This part drives one track of a small slope mower.

- Chain: ISO 606 10B-1, pitch 15.875 mm, rollers 10.16 mm, 9.65 mm between the inner plates.
- Speed: the shaft turns at 262 rpm, and the machine should then do 6 km/h.
- Hub: a flat flange of 54 mm with a 20 mm pilot, 8 mm long, and four M6 threads on a 41 mm circle. The chain's middle plane lies 4 mm outside the flange's face.
- Load: 13 N m at peak, and up to 600 N of chain pull across the shaft.
- Turns and side slopes push the chain sideways against the teeth.
- Soil and wet grass are carried into the chain and must find a way out.
- Each mower has two, so 1,000 are needed a year.

At 6 km/h the chain runs 100 m a minute. Divided by 262 rpm and the 15.875 mm pitch, that gives 24 teeth.

Soil in the chain grinds the teeth, so the material is wear plate of 450 HB. At 8 mm it leaves 0.8 mm to the chain's plates on each side and is centred 4 mm from the flange. A laser cuts the teeth, holes and windows in one flat profile.

Milling then takes 1.2 mm off both sides of each tip, at 30 degrees to the faces. The 5.6 mm tips lead the plates back over the teeth when the track is pushed across.

Four windows between radii of 27 and 48 mm let mud fall through. They leave spokes 10 mm wide and a rim of 7.5 mm below the tooth roots. The 20.3 mm bore centres on the hub's pilot, and four 6.6 mm holes take the screws.

The part in CadQuery (millimetres):

```python
"""Sprocket."""

import math
import cadquery as cq

CLEAR = {3: 3.4, 4: 4.5, 5: 5.5, 6: 6.6, 8: 9}  # clearance holes
PITCH = 15.875
TEETH = 24
PITCH_R = PITCH / 2 / math.sin(math.pi / TEETH)
ROLLER = 10.16
HUB_PILOT = 20
HUB_PCD = 41
SPROCKET_T, SPROCKET_OD = 8, 127
TOOTH_TIP, TOOTH_CHAMFER = 5.6, 30  # ISO 606 side relief, which leads the chain's plates over the teeth: width of a tip, angle to the sprocket's faces
SPOKES, SPOKE_W, WINDOW_IN, WINDOW_OUT = 4, 10, 27, 48  # the windows shed mud


def polar(radius, angle):
    return (radius * math.cos(angle), radius * math.sin(angle))


def circle_of(diameter, count=4, start=45):
    return [polar(diameter / 2, math.radians(start + 360 * k / count)) for k in range(count)]


def toothed_outline():
    """The sprocket's outline, with the ISO 606 gaps for 10B chain, the first on the x axis."""
    seat, flank, half = 0.52 * ROLLER, 0.12 * ROLLER * (TEETH + 2), math.radians(62)
    end = cq.Vector(PITCH_R - seat * math.cos(half), seat * math.sin(half))
    centre = cq.Vector(PITCH_R - (seat + flank) * math.cos(half), (seat + flank) * math.sin(half))
    turn = math.atan2(centre.y, centre.x) - math.acos((centre.Length ** 2 + SPROCKET_OD ** 2 / 4 - flank ** 2) / (centre.Length * SPROCKET_OD))
    end_r, end_turn = end.Length, math.atan2(end.y, end.x)
    tip = SPROCKET_OD / 2
    step = 2 * math.pi / TEETH

    outline = cq.Workplane("XY").moveTo(*polar(tip, -turn))
    for k in range(TEETH):
        a = k * step
        outline = (
            outline
            .radiusArc(polar(end_r, a - end_turn), -flank)
            .threePointArc(polar(PITCH_R - seat, a), polar(end_r, a + end_turn))
            .radiusArc(polar(tip, a + turn), -flank)
            .threePointArc(polar(tip, a + step / 2), polar(tip, a + step - turn))
        )
    return outline.close()


def window():
    """The window on the x axis, between two spokes."""
    inner = math.pi / SPOKES - math.asin(SPOKE_W / 2 / WINDOW_IN)
    outer = math.pi / SPOKES - math.asin(SPOKE_W / 2 / WINDOW_OUT)
    return (
        cq.Workplane("XY")
        .moveTo(*polar(WINDOW_IN, -inner))
        .lineTo(*polar(WINDOW_OUT, -outer))
        .threePointArc((WINDOW_OUT, 0), polar(WINDOW_OUT, outer))
        .lineTo(*polar(WINDOW_IN, inner))
        .threePointArc((WINDOW_IN, 0), polar(WINDOW_IN, -inner))
        .close()
        .extrude(SPROCKET_T)
        .edges("|Z")
        .fillet(4)
    )


def sprocket_plate():
    """The sprocket's plate, with its teeth, windows and holes."""
    plate = toothed_outline().extrude(SPROCKET_T)
    for k in range(SPOKES):
        plate = plate.cut(window().rotate((0, 0, 0), (0, 0, 1), 360 * k / SPOKES))
    pilot = cq.Workplane("XY").circle(HUB_PILOT / 2 + 0.15).extrude(SPROCKET_T)
    bolts = cq.Workplane("XY").pushPoints(circle_of(HUB_PCD)).circle(CLEAR[6] / 2).extrude(SPROCKET_T)
    return plate.cut(pilot).cut(bolts)


TOOTH_RELIEF, TOOTH_SLOPE = (SPROCKET_T - TOOTH_TIP) / 2, math.tan(math.radians(TOOTH_CHAMFER))

tip = SPROCKET_OD / 2
relief_w = TOOTH_RELIEF / TOOTH_SLOPE
sprocket = sprocket_plate()
for face, inward in ((0, 1), (SPROCKET_T, -1)):
    # the section runs on past the tips of the teeth
    relief = (
        cq.Workplane("XZ")
        .polyline([(tip - relief_w, face), (tip + relief_w, face), (tip + relief_w, face + inward * 2 * TOOTH_RELIEF)])
        .close()
        .revolve(360, (0, 0, 0), (0, 1, 0))
    )
    sprocket = sprocket.cut(relief)

result = sprocket
```
